This wheel takes the last reduction of a toy gearbox, 3.8:1, and turns its axle at 38 rpm. The axle is drawn steel hexagon bar, 1.8 mm across flats with 0.2 mm corner radii, and the wheel must stay where a factory fixture sets it. The driving pinion has 10 teeth of module 0.4, 20 degrees, shift +0.4, on an axis 9.6 mm away. Its teeth reach 1.8 mm outward past the wheel's inner face. Measured from the wheel's inner face, a loose gear on the same axle begins 1.2 mm away; on the outer side case ribs guide the face between 2.4 and 4.1 mm from the axis. Stall torque is 11 mN·m. Each toy holds two, which makes 200,000 a year.

Torque goes through the hexagon's flats, so the press only has to hold the wheel in place along the axle. The bore is 1.72 mm across flats, 0.08 mm under the bar. A hub of 4.2 mm diameter and 0.9 mm length makes the bore 2.4 mm long and ends 0.3 mm short of the loose gear. A lead-in at the hub's end starts the bar.

Against a 10-tooth pinion the wheel needs 38 teeth. Its shift is −0.4, opposite to the pinion's, which keeps the 9.6 mm centres. It is 1.5 mm wide, and the tooth load at stall is 11 / 7.6 = 1.4 N.

I mould it in acetal for dry running. Teeth, hub and hexagon pull one way. The gate lies in a 0.4 mm well at 5.3 mm radius on the outer face, clear of the ribs.

CAD program (build123d, mm):

```python
"""Axle gear. The wheel stands on z = 0, its hub hangs below. The maker presses it on its axle in a fixture, whose stop sets its place."""

import math
from build123d import *

DRAFT = 1  # degrees
FINE_DRAFT = 0.6  # the default of boss(); this wheel's teeth, hub and hexagon are drawn without draft
GEAR_GRIP = 0.08
LEAD = 0.3  # lead-in chamfers
MODULE = 0.4
PRESSURE_ANGLE = 20
BACKLASH = 0.05
GEAR_TOOTH = (-0.4, 1.3, 1.1)
GATE_AT, GATE_WELL = (5.3, 0), (1.8, 0.4)  # each spur gear's gate lies in a well, outside the tracks of the ribs: diameter, depth
GEAR_TEETH = 38
GEAR_WIDTH = 1.5
HUB_D, HUB_RISE = 4.2, 0.9
HEX_AF = 1.8


def polar(radius, angle, centre=(0, 0)):
    return (centre[0] + radius * math.cos(math.radians(angle)), centre[1] + radius * math.sin(math.radians(angle)))


def outline(points, radius=0, wall=0):
    """A closed sketch, or what a wall leaves inside it. A third number at a point bows the edge that leaves it by that sagitta."""
    with BuildSketch() as sketch:
        with BuildLine():
            for a, b in zip(points, [*points[1:], points[0]]):
                SagittaArc(a[:2], b[:2], a[2]) if len(a) > 2 else Line(a, b[:2])
        make_face()
        if wall:
            offset(amount=-wall, kind=Kind.INTERSECTION)
        if radius:
            fillet(sketch.vertices(), radius)
    return sketch.sketch


def hexagon(across_flats):
    with BuildSketch() as sketch:
        RegularPolygon(across_flats / 2, 6, major_radius=False)
    return sketch.sketch


def prism(shape, z0, z1, angle=DRAFT, mode=Mode.ADD):
    """The sketch at z0, narrowing toward z1 by the draft angle."""
    root = Plane((0, 0, z0), z_dir=(0, 0, z1 - z0))
    with BuildPart() as feature:
        extrude(Plane.XY.offset(z0) * shape, abs(z1 - z0), dir=root.z_dir)
        if angle:
            draft([face for face in feature.faces() if abs(face.normal_at().Z) < 0.5], root, angle)
    add(feature.part, mode=mode)


def boss(at, d, z0, z1, draft=FINE_DRAFT, tip=0, mouth=0, land=0, mode=Mode.ADD):
    """A round boss, d across at z0 and narrowing toward z1. tip: a chamfer at z1; mouth: a flare at z0; land: a parallel length at z0."""
    way, length = math.copysign(1, z1 - z0), abs(z1 - z0)
    drafted = length > land + tip + 0.1
    end = d / 2 - (length - land) * math.tan(math.radians(draft if drafted else 0))
    root = [(d / 2 + mouth, z0), (d / 2, z0 + way * mouth)] if mouth else [(d / 2, z0)]
    if land and drafted:
        root.append((d / 2, z0 + way * land))
    top = [(end, z1 - way * tip), (end - tip, z1)] if tip else [(end, z1)]
    return revolve(Pos(*at) * (Plane.XZ * outline([(0, z0), *root, *top, (0, z1)])), Axis((*at, 0), (0, 0, 1)), mode=mode)


def bore(at, d, z0, z1, draft=0, mouth=LEAD):
    """A hole that is entered at z0."""
    boss(at, d, z0, z1, draft=draft, mouth=mouth, mode=Mode.SUBTRACT)


def hex_bore(z0, z1, across_flats):
    """The seat of a hexagon axle, entered at z0."""
    prism(hexagon(across_flats), z0, z1, 0, Mode.SUBTRACT)
    boss((0, 0), HEX_AF + 2 * LEAD, z0, z0 + math.copysign(LEAD + 0.1, z1 - z0), draft=45, mode=Mode.SUBTRACT)


def gate_well(at, z):
    """Keeps the gate's pip below a face that runs."""
    bore(at, GATE_WELL[0], z, z - GATE_WELL[1], 20, 0)


def teeth(module, count, tooth, backlash=BACKLASH, sunk=0, rounded=0):
    """An involute wheel with a tooth on +X. sunk takes the same amount off every face; rounded is the depth of a round root."""
    (shift, addendum, dedendum), pitch, angle = tooth, module * count / 2, math.radians(PRESSURE_ANGLE)
    base, root, tip = pitch * math.cos(angle), pitch - module * (dedendum - shift) - sunk, pitch + module * (addendum + shift) - sunk
    thick = module * (math.pi / 2 + 2 * shift * math.tan(angle)) - backlash / 2 - 2 * sunk
    involute = lambda a: math.tan(a) - a
    half = lambda r: math.degrees(thick / (2 * pitch) + involute(angle) - involute(math.acos(min(base / r, 1))))
    foot = max(base, root)
    flank = [foot, (foot + tip) / 2, tip]
    with BuildSketch() as sketch:
        with BuildLine():
            for k in range(count):
                middle, following = k * 360 / count, (k + 1) * 360 / count
                for side in (-1, 1):
                    ThreePointArc(*[polar(r, middle + side * half(r)) for r in flank])
                    if foot > root:
                        Line(polar(root + rounded, middle + side * half(foot)), polar(foot, middle + side * half(foot)))
                Line(polar(tip, middle - half(tip)), polar(tip, middle + half(tip)))
                start, end = polar(root + rounded, middle + half(foot)), polar(root + rounded, following - half(foot))
                ThreePointArc(start, polar(root, (middle + following) / 2), end) if rounded else Line(start, end)
        make_face()
    return sketch.sketch


with BuildPart() as gear:
    extrude(teeth(MODULE, GEAR_TEETH, GEAR_TOOTH), GEAR_WIDTH)
    boss((0, 0), HUB_D, 0, -HUB_RISE, draft=0)
    hex_bore(-HUB_RISE, GEAR_WIDTH, HEX_AF - GEAR_GRIP)
    gate_well(GATE_AT, GEAR_WIDTH)

result = gear.part
```
